- The dry lower housing of a pool cleaner's electrics, at 2 m depth (20 kPa).
- Datum: its centre, and the joint with the lid as height 0.
- Lid: flat, with a lip of 97.6 × 127.6 mm that reaches 2 mm into the box, and twelve 3.2 mm holes at (±58.5, ±20), (±52.2, ±67.2), (±17, ±73.5). A 2.5 mm sealing cord runs on a 105 × 135 mm line, corners 15.5.
- Inside: a battery 37.5 × 56 × 68 mm high at (−24, −29.8); a 45 × 69 mm board at (20, 21.5), screwed at (3.5, −8), (3.5, 51), (36.5, 51) and (36.5, 14); two 36 mm motors hanging to −65 at (23, −35) and (−23, 35).
- It stands on a filter flange at −34, through an opening of 94.4 × 124.4 mm.
- Underside: a 12 mm button at (22, 5), 23 mm deep, under a rubber boot that seals its hole, clamped by a ring 7.5 mm high with three 2.9 mm screws 16.5 mm from its axis; a charging plug, nose 28.5 × 9 × 8 mm, at (20, 37), for pins at x 12.5 and 26.5; water probes at (−35, 9) and (−17, 9). Pins and probes are M3 studs with 9 mm hexagon collars and 3 × 1.5 O-rings.
- The owner sets it down on its underside.
- The pool floor is at −104.
- 50,000 a year.

PC-ABS is tough, holds its shape and takes thread-forming screws; one moulding leaves no seam below the lid.

The upper body is 104 × 134 mm. At −34 it steps in by 5 mm all round, and that shoulder stands on the filter. The bottom edge has a 4 mm round to find the opening. Walls are 3 mm: the floor, 86.5 × 116.5 mm inside, sees about 0.43 × 0.02 × 86.5² / 9 = 7.1 MPa at 2 m.

The flange is 4.5 mm thick and has a groove 3.3 × 1.9 mm, which squeezes the cord by 24%. The screw bosses lie outside it and are blind.

The plug enters a well 11 mm deep and 9.6 mm wide, which also keeps the pins' collars from turning. Each stud has a face gland 1.15 mm deep in a wall of 4.2 mm. Four feet 9 mm high keep the button's ring off the ground. Posts carry the board above the button's body, and two walls hold the battery in its corner.

The part in FreeCAD (millimetres):

```python
"""Motor box. Heights are from the pool floor, 104 below the joint with the lid."""

import FreeCAD as App
import Part
from FreeCAD import Vector
from math import cos, radians, sin, tan

DRAFT, FINE = 1.0, 0.6  # degrees: walls; ribs, bosses and bores
PILOT_SMALL = 2.3
BOSS_D = 7.5
FILTER_TOP = 70
BOX, BOX_WALL, BOX_BOTTOM, BOX_TOP = (104, 134, 15), 3, 29.5, 104
BOX_STEP, BOX_EDGE = 5, 4  # the shoulder that stands on the filter, and the round that leads the box into it
FEET, FOOT_D, FOOT_H = [(sx * 36.5, sy * 51) for sx in (1, -1) for sy in (1, -1)], 8, 9
BOX_FLOOR = BOX_BOTTOM + BOX_WALL
BOX_FLANGE, BOX_FLANGE_T = 6.5, 4.5
GASKET_OUT = 0.5
GASKET_GROOVE = (3.3, 1.9)
LID_SCREWS = [(sx * x, sy * y) for x, y in ((58.5, 20), (52.2, 67.2), (17, 73.5)) for sx in (1, -1) for sy in (1, -1)]
BUTTON_AT = (22, 5)
BOOT_SCREW_R = 16.5
BOOT_SCREW_ANGLES = (0, 120, 240)
PORT_AT, PORT, PORT_DEPTH, PORT_PINS = (20, 37), (29, 9.6), 11, (-7.5, 6.5)  # the well keeps the pins' collars from turning
PROBES = [(-35, 9), (-17, 9)]
PIN_D = 3
PIN_GLAND = (6.8, 1.15)
PIN_WALL = 4.2
WASHER_T = 0.5
NUT_H = 2.4
TAG_PEGS = [(2.7, -5.4), (-2.7, -5.4)]
BATTERY = (37.5, 56, 68)
BATTERY_AT = (-24, -29.8)
CRADLE_TOP = 58
BOARD_AT = (20, 21.5)
BOARD_Z = 62
SMALL_BOSS_D = 6.4
BOARD_HOLES = [(-16.5, -29.5), (-16.5, 29.5), (16.5, 29.5), (16.5, -7.5)]


def lean(height, draft=DRAFT):
    return abs(height) * tan(radians(draft))


def drafted(outline, size, wide, narrow, draft=DRAFT):
    """A prism with this outline at height `wide`, which tapers toward height `narrow`."""
    return Part.makeLoft([outline(size, 0, wide), outline(size, -lean(narrow - wide, draft), narrow)], True, True)


def peg(d, wide, narrow, draft=FINE):
    return Part.makeCone(d / 2, d / 2 - lean(narrow - wide, draft), abs(narrow - wide), Vector(0, 0, wide), Vector(0, 0, narrow - wide))


def pilot(d, mouth, end):
    """A cored hole for a thread-forming screw."""
    return peg(d + 0.1, mouth, end, 0.55)


def joined(arcs):
    """A closed wire of these arcs, with straight lines between them."""
    edges = []
    for arc, following in zip(arcs, arcs[1:] + arcs[:1]):
        edges += [arc, Part.makeLine(arc.Vertexes[-1].Point, following.Vertexes[0].Point)]
    return Part.Wire(edges)


def oblong(size, grow=0.0, z=0.0):
    """A rectangle (width, length) or a rounded one (width, length, corner), grown all round."""
    x, y = size[0] / 2 + grow, size[1] / 2 + grow
    if len(size) == 2:
        return Part.makePolygon([Vector(-x, -y, z), Vector(x, -y, z), Vector(x, y, z), Vector(-x, y, z), Vector(-x, -y, z)])
    r = size[2] + grow
    corners = ((1, 1, 0), (-1, 1, 90), (-1, -1, 180), (1, -1, 270))
    return joined([Part.makeCircle(r, Vector(sx * (x - r), sy * (y - r), z), Vector(0, 0, 1), a, a + 90) for sx, sy, a in corners])


def stadium(size, grow=0.0, z=0.0):
    r = size[1] / 2 + grow
    x = (size[0] - size[1]) / 2
    return joined([
        Part.makeCircle(r, Vector(x, 0, z), Vector(0, 0, 1), -90, 90),
        Part.makeCircle(r, Vector(-x, 0, z), Vector(0, 0, 1), 90, 270),
    ])


def grown(size, grow):
    """The size of a rounded rectangle grown all round."""
    return (size[0] + 2 * grow, size[1] + 2 * grow, size[2] + grow)


def at(shape, places):
    return [shape.translated(Vector(*place)) for place in places]


def board_bosses():
    return [(BOARD_AT[0] + x, BOARD_AT[1] + y) for x, y in BOARD_HOLES]


def boot_screws():
    """Round the button's axis."""
    return [
        (BUTTON_AT[0] + BOOT_SCREW_R * cos(radians(angle)), BUTTON_AT[1] + BOOT_SCREW_R * sin(radians(angle)))
        for angle in BOOT_SCREW_ANGLES
    ]


def pin_seats():
    """Where the collars of both charging pins, then of both probes, bear on the box."""
    return [(PORT_AT[0] + x, PORT_AT[1], BOX_BOTTOM + PORT_DEPTH) for x in PORT_PINS] + [(x, y, BOX_BOTTOM) for x, y in PROBES]


def flange_bridges():
    """Stiffen each long side's flange between its two screws."""
    x, y = LID_SCREWS[0]
    top, bottom = BOSS_D / 2, BOSS_D / 2 - lean(BOX_FLANGE_T, FINE)
    low = BOX_TOP - BOX_FLANGE_T
    profile = Part.makePolygon([
        Vector(-top, -y, BOX_TOP), Vector(top, -y, BOX_TOP), Vector(bottom, -y, low), Vector(-bottom, -y, low), Vector(-top, -y, BOX_TOP),
    ])
    return at(Part.Face(profile).extrude(Vector(0, 2 * y, 0)), [(x, 0), (-x, 0)])


def make_motor_box():
    groove_w, groove_depth = GASKET_GROOVE
    (bx, by), (bw, bl, _) = BATTERY_AT, BATTERY
    box = drafted(oblong, grown(BOX, -BOX_STEP), BOX_TOP, BOX_BOTTOM, FINE)
    box = box.makeFillet(BOX_EDGE, [e for e in box.Edges if e.CenterOfMass.z < BOX_BOTTOM + 0.01])
    box = box.fuse([
        drafted(oblong, BOX, BOX_TOP, FILTER_TOP, FINE),
        drafted(oblong, grown(BOX, BOX_FLANGE), BOX_TOP, BOX_TOP - BOX_FLANGE_T),
    ])
    box = box.fuse(at(peg(BOSS_D, BOX_TOP, BOX_TOP - 13.5), LID_SCREWS) + flange_bridges())
    box = box.cut(drafted(oblong, grown(BOX, -BOX_WALL), BOX_TOP, FILTER_TOP + BOX_WALL, FINE))
    box = box.cut(drafted(oblong, grown(BOX, -BOX_STEP - BOX_WALL), BOX_TOP, BOX_FLOOR, FINE))
    box = box.cut(at(pilot(PILOT_SMALL, BOX_TOP, BOX_TOP - 11.5), LID_SCREWS))
    outer, inner = [
        Part.Face(oblong(BOX, GASKET_OUT + side * groove_w / 2, BOX_TOP)).extrude(Vector(0, 0, -groove_depth)) for side in (1, -1)
    ]
    box = box.cut(outer.cut(inner))
    # Two walls that hold the battery in its corner
    box = box.fuse(
        at(drafted(oblong, (2.2, bl + 4.6), BOX_FLOOR, CRADLE_TOP, FINE), [(bx + bw / 2 + 1.3, by - 0.1)])
        + at(drafted(oblong, (bw + 4.6, 2.2), BOX_FLOOR, CRADLE_TOP, FINE), [(bx + 0.1, by + bl / 2 + 1.1)])
    )
    # Feet, lower than the button's ring: the box stands on them when the owner sets it down
    box = box.fuse(at(peg(FOOT_D, BOX_BOTTOM, BOX_BOTTOM - FOOT_H, DRAFT), FEET))
    box = box.cut(at(peg(FOOT_D - 4, BOX_BOTTOM - FOOT_H, BOX_BOTTOM, DRAFT), FEET))
    # The board's posts, cored blind from both ends
    box = box.fuse(at(peg(FOOT_D, BOX_FLOOR, BOARD_Z), board_bosses()))
    box = box.cut(
        at(pilot(PILOT_SMALL, BOARD_Z, BOARD_Z - 9), board_bosses())
        + at(peg(FOOT_D - 3.6, BOX_BOTTOM - FOOT_H, BOARD_Z - 12), board_bosses())
    )
    # The button's hole, and blind bosses for the screws of its boot's ring
    box = box.fuse(at(peg(SMALL_BOSS_D, BOX_FLOOR, BOX_BOTTOM + 9.5), boot_screws()))
    box = box.cut(
        at(pilot(PILOT_SMALL, BOX_BOTTOM, BOX_BOTTOM + 7.5), boot_screws())
        + [Part.makeCylinder(12.2 / 2, BOX_WALL, Vector(*BUTTON_AT, BOX_BOTTOM))]
    )
    # The charging well, and the pins' clearance holes and glands
    well = (PORT[0] + 5, PORT[1] + 5)
    box = box.fuse(at(drafted(stadium, well, BOX_FLOOR, BOX_BOTTOM + PORT_DEPTH + PIN_WALL, FINE), [PORT_AT]))
    box = box.cut(at(drafted(stadium, PORT, BOX_BOTTOM, BOX_BOTTOM + PORT_DEPTH, FINE), [PORT_AT]))
    box = box.fuse(at(peg(PIN_GLAND[0] + 4, BOX_FLOOR, BOX_BOTTOM + PIN_WALL), PROBES))
    # Pegs keep the charging pins' tags from swinging together as their nuts are tightened
    tag_peg = peg(2, PIN_WALL, PIN_WALL + WASHER_T + NUT_H + 1)
    box = box.fuse([copy for place in at(tag_peg, TAG_PEGS) for copy in at(place, pin_seats()[:2])])
    box = box.cut(at(peg(PIN_D + 0.25, 0, PIN_WALL), pin_seats()))
    box = box.cut(at(peg(PIN_GLAND[0], 0, PIN_GLAND[1]), pin_seats()))
    return box.removeSplitter()


result = make_motor_box()
Part.show(result)
```
